Spinning clockwise from above at 60,000 rpm and up to 100 °C, this part carries a vacuum pump's moving blades, which drive the gas downward in a 102 mm bore. It sits on a 34 mm face round a 12.04 mm h5 pilot, 8 mm tall, with eight M3 threads on 23 mm; heights are from that face. Seven fixed vane discs must be passed at 1 mm or more: at −44.75, −37.55, −30.35 and −23.15 (bore 74, 2.5 mm tall), and at −13.15, −3.15 and +6.85 (bore 48, 3.4 mm tall); a fixed ledge of 99 mm bore begins at +18.5, and a screen lies at +23.5. Two carbon tubes, bores 89 and 73 mm, hang from it with their tops at −50.5 and −55.5, and it must clear a fixed column (64 mm across up to −42, narrowing to 36 at −33) and a sleeve turning with it (38 mm across from −29 to −12.5, 34 above); 1,500 a year, each balanced on its shaft to 0.1 g mm in each of two planes, the lower one on a collar on the shaft.

At 314 m/s of tip speed, joints between separate discs are a risk, so all seven blade rows are cut from one turned 7075-T6 blank on five axes. The longest blades, from a 46 mm hub to 100 mm, see about 110 MPa at the root.

The web's bore is 11.98 mm H6, 0.041 to 0.060 tight on the pilot, so that it still centres when hot and at speed. That press puts some 400 MPa into the bore, which rules out 6061.

Blades flatten from 40 degrees at the top to 30 and then 20, and shorten as the gas gets denser. There are 24, then 32, then 36 in a row. The narrowest channels are 1.7 mm at the root, open to a 1.5 mm ball mill.

Below, the hub widens into a hollow bell over the column, with two stepped seats for the carbon tubes, 0.04 mm under their bores for adhesive. Eight M3 holes in the web take balancing screws.

The model, in CadQuery:

```python
"""Rotor, inlet side up. Its z runs from the end of its skirt; the face it sits on, the brief's datum, is at WEB_Z = 61.5.

POCKET_Z, STACK_Z, LOWER_Z, UPPER_Z and ROTOR_Z are heights from the pump's floor.
"""

from math import cos, hypot, radians, sin
import cadquery as cq


def section(*points):
    """A turned piece as (diameter, z): along the bottom, up the outside, down the bore. A third number is a chamfer."""
    contour = []
    for k, (d, z, *chamfer_size) in enumerate(points):
        for d1, z1, *_ in (points[k - 1], points[(k + 1) % len(points)]) if chamfer_size else ():
            share = chamfer_size[0] / hypot((d1 - d) / 2, z1 - z)
            contour.append((d + (d1 - d) * share, z + (z1 - z) * share))
        if not chamfer_size:
            contour.append((d, z))
    return contour


def revolved(contour):
    return (
        cq.Workplane("XZ")
        .polyline([(d / 2, z) for d, z in contour])
        .close()
        .revolve(360, (0, 0, 0), (0, 1, 0))
    )


def core(thread):
    return round((thread[0] - thread[1]) * 20) / 20


def polar(r, angle):
    return r * cos(radians(angle)), r * sin(radians(angle))


def circle_of(d, count, start=0):
    return [polar(d / 2, start + 360 * k / count) for k in range(count)]


M3 = (3, 0.5)
M3_CLEAR = 3.4
FIT = 0.04
PRESS = 0.04
HUB_PRESS = 0.06
POCKET_Z = 73
BIG_D = 92
SMALL_D = 76
CYLINDER_WALL = 1.5
INNER_FOOT = 2
OUTER_H = 43
SHEET = 0.5
UPPER_PITCH = 10
LOWER_PITCH = 7.2
UPPER_DISCS = 3
LOWER_DISCS = 4
STACK_Z = POCKET_Z + INNER_FOOT + OUTER_H
LOWER_Z = [STACK_Z + SHEET / 2 + k * LOWER_PITCH for k in range(LOWER_DISCS)]
UPPER_Z = [LOWER_Z[-1] + (k + 1) * UPPER_PITCH for k in range(UPPER_DISCS)]
ROTOR_Z, TIP_D, HUB_D, HUB_RECESS_D, WEB_TOP, ROTOR_BOLTS = 101.5, 100, 46, 36, 67.5, circle_of(23, 8)
SMALL_SEAT_Z, BIG_SEAT_Z, DISC_Z, BELL_D, BELL_Z, BELL_BORE, BELL_ROOF = 6, 11, 14, 72, 38, 66, 32
HUB_MOUTH, HUB_STEP_Z, HUB_BORE, WEB_Z, PILOT_D = 38.5, 50, 34.5, 61.5, 12  # clear of the magnet sleeve
WEB_BORE = PILOT_D + PRESS - HUB_PRESS  # stays tight on the shaft's pilot at speed and 100 C
TRIM_HOLES = circle_of(31, 8, 22.5)
TRIM_DEPTH = 3.8
TRIM_DRILLED = 4.6
LOWER_RISE, UPPER_RISE = 2.4, 3.25  # from a stator to the row above it: the blades pass at 1 or more
ROWS = [(z + LOWER_RISE - ROTOR_Z, 2.5, 78, 36, 20, 0.6) for z in LOWER_Z[:-1]]  # (underside, height, root, blades, angle, thickness)
ROWS += [(z + UPPER_RISE - ROTOR_Z, 4, 52, 32, 30, 0.8) for z in LOWER_Z[-1:] + UPPER_Z[:-1]]
ROWS += [(UPPER_Z[-1] + UPPER_RISE - ROTOR_Z, 7, HUB_D, 24, 40, 0.8)]
ROTOR_H = ROWS[-1][0] + ROWS[-1][1]
BIG_SEAT, SMALL_SEAT = BIG_D - 2 * CYLINDER_WALL - FIT, SMALL_D - 2 * CYLINDER_WALL - FIT
ROTOR = section(
    (BELL_BORE, 0), (SMALL_SEAT, 0, 0.3), (SMALL_SEAT, SMALL_SEAT_Z), (BIG_SEAT, SMALL_SEAT_Z, 0.3), (BIG_SEAT, BIG_SEAT_Z),
    (BIG_D, BIG_SEAT_Z), (BIG_D, DISC_Z), (BELL_D, DISC_Z), (BELL_D, BELL_Z), (HUB_D, BELL_Z), (HUB_D, ROTOR_H),
    (HUB_RECESS_D, ROTOR_H, 0.5), (HUB_RECESS_D, WEB_TOP), (WEB_BORE, WEB_TOP), (WEB_BORE, WEB_Z, 0.5), (HUB_BORE, WEB_Z),
    (HUB_BORE, HUB_STEP_Z), (HUB_MOUTH, HUB_STEP_Z), (HUB_MOUTH, BELL_ROOF, 0.3), (BELL_BORE, BELL_ROOF, 6))


def blade_row(z, height, root, count, angle, thickness):
    base = cq.Workplane("XY", origin=(0, 0, z))
    blade = (  # its top edge leads
        cq.Workplane("XY")
        .box(TIP_D / 2, height / sin(radians(angle)), thickness, centered=(False, True, True))
        .rotate((0, 0, 0), (1, 0, 0), -angle)
        .translate((root / 2 - 1.5, 0, z + height / 2))
        .intersect(base.circle(TIP_D / 2).extrude(height))
    )
    blades = cq.Workplane("XY").polarArray(0, 0, 360, count).eachpoint(blade.val())
    return base.circle(root / 2).circle(root / 2 - 4).extrude(height).union(blades)


rotor = (
    revolved(ROTOR)
    .copyWorkplane(cq.Workplane("XY", origin=(0, 0, WEB_TOP)))
    .pushPoints(ROTOR_BOLTS)
    .hole(M3_CLEAR)
    .pushPoints(TRIM_HOLES)
    .hole(M3[0], TRIM_DEPTH)
    .pushPoints(TRIM_HOLES)
    .hole(core(M3), TRIM_DRILLED)
)
for row in ROWS:
    rotor = rotor.union(blade_row(*row), clean=False)

result = rotor
```
